A palletizing robot turns on a slewing bearing. This part turns with it, covers the bearing and carries the dog that ends a runaway swing. Heights are from the top of the bearing's inner ring, angles anticlockwise from above.

- Clamped between the inner ring (399.95 mm outside) and the frame's ring (388 mm flange, 312 mm neck passing down through) by twenty M16 on a 343 mm circle, first at 9°. Must centre on the inner ring.
- Dog at 115°, welded on underneath, 170 mm wide, from radius 258 to 355. It takes 90 kN sideways at radius 320, 30 mm below the datum.
- Fixed parts below: outer ring up to −10 mm, stops up to −6 mm.
- A 12 mm zero pin hangs at radius 256, at 180°, on an M6 screw from above.
- A key must reach the outer ring's M16 bolts (457 mm circle) at −45° and −9°.
- Dusty hall. 60 a year.

The dog decides the plate. Its 90 kN acts 38 mm below the plate's mid-plane and twists the lug with 3.4 kN m. Just inside the dog the lug is about 200 mm wide, and at 20 mm thick the shear is 3.4 kN m/(200 × 20²/3), or about 130 MPa. S235 would be close to its shear yield there, so I take S355.

The lug narrows outward to a 55 mm radius at its tip, 370 mm from the axis. The rest is a 484 mm disc with a 316 mm bore for the frame's neck, and a small lobe for the zero pin.

Laser cutting gives the outline. The dog is welded on next, which pulls the plate out of flat, so both seats are milled last: a 400.1 mm recess, 2 mm deep, centres the part on the inner ring, and a 392 mm seat above takes the frame's flange. That leaves 17 mm clamped between them. The underside stays 4 mm above the fixed stops. Two 18 mm holes let the key through, and the waist turns them over each bolt.

The model, in CadQuery:

```python
"""Bearing shield. z = 0 lies on the inner ring. The wide lug carries the stop dog"""

import math
import cadquery as cq

CLEAR = {6: 6.6, 16: 17.5}
SINK = {6: (11, 6.5)}
FACING = 1
WAIST_MIDDLE = 110
SLEW_RACE = 400
SLEW_OUT_PCD, SLEW_IN_PCD, SLEW_BOLTS = 457, 343, 20
SHIELD = 484
SHIELD_T, SHIELD_RECESS = 17, 2  # between its two seats, and the recess that centres it on the inner ring
TURNTABLE = 388
PILOT_ROOT = 312
SHIELD_BORE = PILOT_ROOT + 4
KEY_HOLE, KEY_HOLE_ANGLES = 18, (-45, -9)  # the waist turns these over each bolt of the outer ring
POINTER_R = 256
STOP_ANGLE = 45
STOP_R = 320
DOG_LUG = (55, 200)
DOG_ANGLE = STOP_ANGLE + 180 - WAIST_MIDDLE


def on_circle(pcd, angles):
    """Points on a pitch circle, at the angles given."""
    return [(pcd / 2 * math.cos(math.radians(a)), pcd / 2 * math.sin(math.radians(a))) for a in angles]


def disc(d, z0, z1):
    return cq.Workplane("XY", origin=(0, 0, z0)).circle(d / 2).extrude(z1 - z0)


def lug(root, tip, angle):
    """A full-height lug: a string pulled round two circles (distance from the centre, r), turned to its angle."""
    (x0, r0), (x1, r1) = root, tip
    c = (r0 - r1) / (x1 - x0)
    s = math.sqrt(1 - c**2)
    return (
        cq.Workplane("XY", origin=(0, 0, -SHIELD_RECESS))
        .moveTo(x0 + r0 * c, r0 * s)
        .threePointArc((x0 - r0, 0), (x0 + r0 * c, -r0 * s))
        .lineTo(x1 + r1 * c, -r1 * s)
        .threePointArc((x1 + r1, 0), (x1 + r1 * c, r1 * s))
        .close()
        .extrude(top + SHIELD_RECESS)
        .rotate((0, 0, 0), (0, 0, 1), angle)
    )


KEY_HOLES = on_circle(SLEW_OUT_PCD, KEY_HOLE_ANGLES)

top, (tip, root) = SHIELD_T + FACING, DOG_LUG

result = (
    disc(SHIELD, -SHIELD_RECESS, top)
    .union(lug((TURNTABLE / 2, 30), (POINTER_R, 10), 180))
    .union(lug((SHIELD / 2 - root - 5, root), (STOP_R - 5, tip), DOG_ANGLE))
    .cut(disc(SHIELD_BORE, 0, top))
    .cut(disc(SLEW_RACE + 0.1, -SHIELD_RECESS, 0))
    .cut(disc(TURNTABLE + 4, SHIELD_T, top))
    .faces(">Z")
    .workplane(origin=(0, 0, top))
    .polarArray(SLEW_IN_PCD / 2, 180 / SLEW_BOLTS, 360, SLEW_BOLTS)
    .hole(CLEAR[16])
    .pushPoints(KEY_HOLES)
    .hole(KEY_HOLE)
    .pushPoints([(-POINTER_R, 0)])
    .cboreHole(CLEAR[6], *SINK[6])
)
```
